Cooling air for a vacuum motor enters a floor robot through a tunnel in the underside of its upper tank and goes on into a metal duct fixed to a flat cover below. The duct is 120 mm wide and 22 mm high, with 6 mm top corners. The tunnel, nominally 132 mm wide and 28 mm high, comes down over it each time the tank is shut. Its walls lean in by 1 degree for the mould, and their lower edges are rounded to a radius of 7 mm. This leaves a gap of 6 mm at the top, and at both sides 5.3 mm at the duct's top and 5.5 mm at 7 mm above the cover; below that the rounding widens it to 12.5 mm at the cover. Close that gap so that warm air from inside can't return to the motor. A 3 mm cable lies under the tunnel's roof, its centre 26 mm above the cover and 44 mm to one side of the middle, and comes down with the tank. One per machine makes 200 a year.

The tank is opened for service, so the seal has to stay on the duct and take up the gap afresh each time. Foam does that with little force. At 8 mm thick it is squeezed to 6 at the top, a quarter, and by 31 to 34% at the sides above the rounded edges, which also covers some scatter in the moulded tunnel.

At its two feet the seal as drawn misses the need. Below 1.7 mm the tunnel's rounded edges stand clear of the foam, and leave an opening of about 2.4 mm² on each side, where a little warm air can return. Each leg must get a toe there, 3 mm high at the leg and tapering to nothing 4 mm further out, which the rounded edge presses onto the cover.

I cut it as a flat inverted U from 20 mm foam sheet and bond it round the duct. Cut to shape, it follows the corners without the folds or joints that a bent strip would have there. The 20 mm sheet thickness becomes its length along the duct and gives the bond its width.

A notch 3 mm wide and 5.5 mm deep, open at the top, takes the cable as the tank comes down. Without it the cable would hold the foam off the roof on both sides and leave a leak.

The part in FreeCAD (millimetres):

```python
"""Duct seal. Foam, which the tunnel squeezes by a quarter at the top, so that no warm air comes back. The key switch's lead, the 3 mm cable, drops into a notch as the tank is shut.
Drawn lying down: y is up from the cover, z runs along the duct, and x is from the middle, counted against KEY_LEAD_X."""

import math
import FreeCAD as App
import Part
from FreeCAD import Vector

SEAM_Z = 578
SEAM_GAP = 5
FLOOR_Z = SEAM_Z + SEAM_GAP / 2
TUNNEL_SIZE = (132, 280)
TUNNEL_HEIGHT = 28
TUNNEL_GAP = 6
CORE_EDGE = 12
KEY_LEAD_D, KEY_LEAD_X, KEY_LEAD_Z = 3, -44, FLOOR_Z + TUNNEL_HEIGHT - 2  # under the tunnel's roof, clear of the cooling duct
DUCT_SEAL = (8, 20)


def rounded_block(size, radius, height, x=0, y=0):
    block = Part.makeBox(size[0], size[1], height, Vector(x - size[0] / 2, y - size[1] / 2, 0))
    return block.makeFillet(radius, [e for e in block.Edges if e.BoundBox.ZLength > height / 2])


def duct_outline(grow):
    """The cooling duct's section, grown all round; it stands on the well cover."""
    x = TUNNEL_SIZE[0] / 2 + grow - TUNNEL_GAP
    y = TUNNEL_HEIGHT + grow - TUNNEL_GAP
    r = CORE_EDGE + grow - TUNNEL_GAP
    m = r * (1 - math.sqrt(0.5))
    edges = [
        Part.LineSegment(Vector(-x, 0, 0), Vector(x, 0, 0)),
        Part.LineSegment(Vector(x, 0, 0), Vector(x, y - r, 0)),
        Part.Arc(Vector(x, y - r, 0), Vector(x - m, y - m, 0), Vector(x - r, y, 0)),
        Part.LineSegment(Vector(x - r, y, 0), Vector(r - x, y, 0)),
        Part.Arc(Vector(r - x, y, 0), Vector(m - x, y - m, 0), Vector(-x, y - r, 0)),
        Part.LineSegment(Vector(-x, y - r, 0), Vector(-x, 0, 0)),
    ]
    return Part.Face(Part.Wire([e.toShape() for e in edges]))


along = Vector(0, 0, DUCT_SEAL[1])
seal = duct_outline(DUCT_SEAL[0]).extrude(along).cut(duct_outline(0).extrude(along))
seal = seal.cut(rounded_block((KEY_LEAD_D, 2 * KEY_LEAD_D), 1.2, DUCT_SEAL[1], -KEY_LEAD_X, KEY_LEAD_Z + KEY_LEAD_D / 2 - FLOOR_Z))

result = seal
Part.show(result)
```
